Behind the elbow of a welding robot a belt drive and a coil of cables need a cover against spatter and knocks.

Datum: the hollow axis, on the elbow's flat rear face; x up, y left, seen from behind. The face is outlined by an 84 mm radius round the datum and a 56 mm radius round the motor's axis at (−13.2, 107.5), joined by tangents. M4 threads, 8 deep: (79.5, 0), (47.7, −63.6), (−47.7, −63.6), (−73.3, 49.9), (−45.8, 147.4), (8.5, 154.2), (58.2, 68.1).

Under it are a round pan on the datum, 139 mm across and 42 high, and the motor's shaft end, 30 high. A torch lead leaves on the datum through a rubber grommet made for a 50 mm hole in a 4 mm panel. Stay within 50 mm of the face, since the lead's plug is just behind. 400 a year.

The cover has to be deep, rounded and stiff, in a number too small for a press tool, so I cast it in sand in A356 and face only the rim.

The wall is 4 mm, which is also what the grommet wants. The dome is 48 mm high, which leaves a roof 44 mm above the face, 2 mm over the pan and 2 mm short of the limit outside. The sides lean in by 10 mm toward the top, so the outside of the pattern draws and the edge is soft, and the pan still clears the wall.

Behind each of the seven screws the wall thickens into a boss. A 10 mm pocket runs down it to a seat 5.5 mm above the rim, so short M4 screws do and their heads are sunk. A 50 mm hole on the datum takes the grommet.

The bosses widen from 14.7 mm across at the rim to 16.3 mm under the roof, so the inside of the pattern draws too. Bosses that narrow the other way, from 17.7 mm to 15.2 mm, would each undercut the sand by about 1.2 mm and tear it. This taper leaves 2.4 mm of metal between pocket and inside, and 1.9 mm between boss and pan.

The part in CadQuery (millimetres):

```python
"""J4 belt cover."""

import math
import cadquery as cq

CLEARANCE = {3: 3.4, 4: 4.5, 5: 5.5, 6: 6.6, 8: 9, 10: 11}


def polar(r, angle):
    return r * math.cos(math.radians(angle)), r * math.sin(math.radians(angle))


def outline(circles, z, grow=0):
    """A closed line drawn anticlockwise round two circles (x, y, r), at height z."""
    (ax, ay, ra), (bx, by, rb) = circles
    heading = math.degrees(math.atan2(by - ay, bx - ax))
    spread = math.degrees(math.acos((ra - rb) / math.hypot(bx - ax, by - ay)))

    def on_a(angle):
        x, y = polar(ra + grow, angle)
        return ax + x, ay + y

    def on_b(angle):
        x, y = polar(rb + grow, angle)
        return bx + x, by + y

    return (
        cq.Workplane("XY", origin=(0, 0, z))
        .moveTo(*on_a(heading + spread))
        .threePointArc(on_a(heading + 180), on_a(heading - spread))
        .lineTo(*on_b(heading - spread))
        .threePointArc(on_b(heading), on_b(heading + spread))
        .close()
    )


def along_rim(circles, inset, points):
    """The places nearest to these, on the line that runs inset inside an outline."""
    (ax, ay, ra), (bx, by, rb) = circles
    span = math.hypot(bx - ax, by - ay)
    ux, uy, lean = (bx - ax) / span, (by - ay) / span, (ra - rb) / span
    places = []
    for x, y in points:
        along = (x - ax) * ux + (y - ay) * uy
        aside = abs((y - ay) * ux - (x - ax) * uy)
        s = min(max(along - aside * lean / math.sqrt(1 - lean**2), 0), span)
        cx, cy, r = ax + ux * s, ay + uy * s, ra - lean * s - inset
        reach = math.hypot(x - cx, y - cy)
        places.append((round(cx + (x - cx) * r / reach, 1), round(cy + (y - cy) * r / reach, 1)))
    return places


def pillow(circles, levels):
    """A loft through one outline, grown or shrunk at each level (z, grow)."""
    return cq.Workplane(obj=cq.Solid.makeLoft([outline(circles, z, grow).val() for z, grow in levels]))


BELT_PITCH = 5
J4_BELT = (80, 48, 24)  # teeth of the belt, the driven pulley and the motor's pulley


def pitch_radius(teeth):
    return teeth * BELT_PITCH / (2 * math.pi)


def belt_span(belt):
    """The distance between the pulleys' axes."""
    teeth, driven, motor = belt
    r1, r2, span = pitch_radius(driven), pitch_radius(motor), teeth * BELT_PITCH / 3
    for _ in range(20):
        lean = math.asin((r1 - r2) / span)
        span = (teeth * BELT_PITCH - r1 * (math.pi + 2 * lean) - r2 * (math.pi - 2 * lean)) / (2 * math.cos(lean))
    return span


TORCH_GROMMET = 50
GROMMET_PANEL = 4
BARREL_D = 152
J4_BELT_ANGLE = -97
J4_MOTOR_AT = polar(belt_span(J4_BELT), J4_BELT_ANGLE)
LOBE = [(0, 0, BARREL_D / 2 + 8), (*J4_MOTOR_AT, 56)]
BELT_COVER = [(x, -y, r) for x, y, r in LOBE]
BELT_COVER_SCREWS = along_rim(BELT_COVER, 4.5, [(74, 0), (45, -60), (-45, -60), (-74, 50), (-48, 150), (8, 153), (58, 68)])
COVER_WALL, COVER_STOCK, COVER_SEAT, COVER_NOTCH = GROMMET_PANEL, 2, 5.5, 10
BELT_COVER_DOME = [(0, 0), (16, -1), (32, -2.5), (42, -5), (48, -10)]


def cover_outside(circles, dome):
    return pillow(circles, [(-COVER_STOCK, 0.15), *dome[1:]])


def cover_casting(circles, dome, screws):
    """A dome of even wall, with a boss behind each screw."""
    high = dome[-1][0]
    inside = [(z * (high - COVER_WALL) / high, grow * 0.9 - COVER_WALL) for z, grow in dome[1:]]
    # wider toward the roof, so that the pattern draws
    boss = cq.Solid.makeCone((COVER_NOTCH + 4.5) / 2, (COVER_NOTCH + 6.5) / 2, high + 5, cq.Vector(0, 0, -5))
    bosses = cq.Workplane("XY").pushPoints(screws).eachpoint(lambda loc: boss.moved(loc), True)
    cavity = pillow(circles, [(-COVER_STOCK - 1, 0.25 - COVER_WALL), *inside]).cut(bosses)
    return cover_outside(circles, dome).cut(cavity)


casting = cover_casting(BELT_COVER, BELT_COVER_DOME, BELT_COVER_SCREWS)
stock = cq.Workplane("XY").rect(600, 600).extrude(-2 * COVER_STOCK)

result = (
    casting.cut(stock)
    .faces(">Z")
    .workplane(origin=(0, 0, 0))
    .pushPoints(BELT_COVER_SCREWS)
    .cboreHole(CLEARANCE[4], COVER_NOTCH, BELT_COVER_DOME[-1][0] - COVER_SEAT)
    .faces(">Z")
    .workplane(origin=(0, 0, 0))
    .hole(TORCH_GROMMET)
)
```
